A toy handset needs a bright surround for its right thumb stick, with a sham control knob beside it. On the handset's face, x runs right from the middle and z up, in mm. The stick is centred at 30.3, 52 and comes through a hole of 15.2; when it is tilted, its thumb pad comes down to 6 above the face. The face is 2 thick and has two holes of 2.1 for locating, at 23, 59.5 and 44, 38; the sham knob sits over the second. A raised pad on the face begins at x 43.5, level with the stick, and the handset's outline is at x 53 beside the knob; its front edge is bevelled, so the flat of the face ends at x 51.3 there. Thumbs rub it and it may be dropped, but it carries no other load. 50,000 a year.

Ring and knob are both only for show, so I make them one moulding: one piece to paint and one to glue. Their centres are 18.7 mm apart. With a ring of 12.75 mm radius and a knob of 8.75 they overlap by 2.8 mm, which joins them firmly.

The ring's outer edge reaches x 43.05, just short of the raised pad. Its inner radius of 8.2 mm clears the stick's hole, and at 3.2 mm high it stays well under the tilted thumb pad. The knob's middle is at 42.3, 37.6, which sets the whole knob on the flat of the face, with its rim just inside the bevel. Centred over its hole, it would overhang the bevelled edge by up to 1.7 mm and leave an open gap there, where a thumbnail or a drop can catch it. Its peg stays at 44, 38, 1.7 mm off the knob's middle, so the face keeps its hole.

It is ABS in silver paint. Nothing is undercut, so it leaves a plain two-part mould; only the pegs and the notches, 1.9 and 0.9 mm deep, have no draft. Five notches in the ring and a raised bar across the knob, set at 45 degrees, make it look like a control.

Two 2 mm pegs, one under each end, stop it from turning while the glue sets. They are 1.9 mm long, so they don't come through the 2 mm face.

The model, in CadQuery:

```python
"""Right stick bezel."""

import math
import cadquery as cq

DRAFT = 0.8
PEG = 2
STICK = (30.3, 52)
DIALS = [(44, 38), (19.5, 8.75)]
KNOB = (42.3, 37.6)  # middle of the first dial, off its peg, so that its rim stays on the flat of the face
BEZEL_PEG = (23, 59.5)


def side(at, y=0):
    """A workplane at (x, z) and y, looking along y."""
    return cq.Workplane("XZ", origin=(at[0], y, at[1]))


def turned(at, profile):
    """A solid of revolution about y from corners (r, y), standing at (x, z)."""
    return (
        cq.Workplane("XY", origin=(at[0], 0, at[1]))
        .polyline(profile)
        .close()
        .revolve(360, (0, 0, 0), (0, 1, 0))
    )


def crown(plane, wide, high, r, tall, edge):
    """A drafted extrusion whose far edge is rounded off over edge."""
    lean = (tall - edge) * math.tan(math.radians(DRAFT))
    steps = [(edge, 0), (0.3 * edge, 0.3 * edge), (0, edge)]
    sections = [(0, 0)] + [(tall - back, lean + by) for back, by in steps]
    sketches = [
        cq.Sketch()
        .rect(wide - 2 * by, high - 2 * by)
        .vertices()
        .fillet(max(r - by, 0.15))
        .moved(cq.Location((0, 0, level)))
        for level, by in sections
    ]
    return plane.placeSketch(*sketches).loft(ruled=True)


def peg(at):
    return side(at).circle(PEG / 2).extrude(-1.9)


def dial(at, angle, peg_at):
    """An ornament shaped like a knob, on a peg at a place of its own."""
    knob = turned(at, [(0, 0), (8.75, 0), (8.6, -2.4), (6.8, -3.8), (5.6, -3.8), (5.2, -2.6), (0, -2.6)])
    knob = knob.edges(cq.selectors.RadiusNthSelector(3)).fillet(1)
    grip = crown(side(at, -2).transformed(rotate=(0, 0, angle)), 10.9, 3.4, 0.5, 2, 0.6)
    return knob.union(grip).union(peg(peg_at))


def make_stick_bezel_right():
    ring = turned(STICK, [(8.2, 0), (8.3, -1.5), (10, -3.2), (11.3, -3.2), (12.7, -1.3), (12.75, 0)])
    ring = ring.edges(cq.selectors.RadiusNthSelector(3)).fillet(1)
    notches = side(STICK, -2.3).polarArray(11.7, 15, 60, 5, fill=False).rect(2, 1).extrude(1.1)
    return ring.cut(notches).union(dial(KNOB, -45, DIALS[0])).union(peg(BEZEL_PEG))


result = make_stick_bezel_right()
```
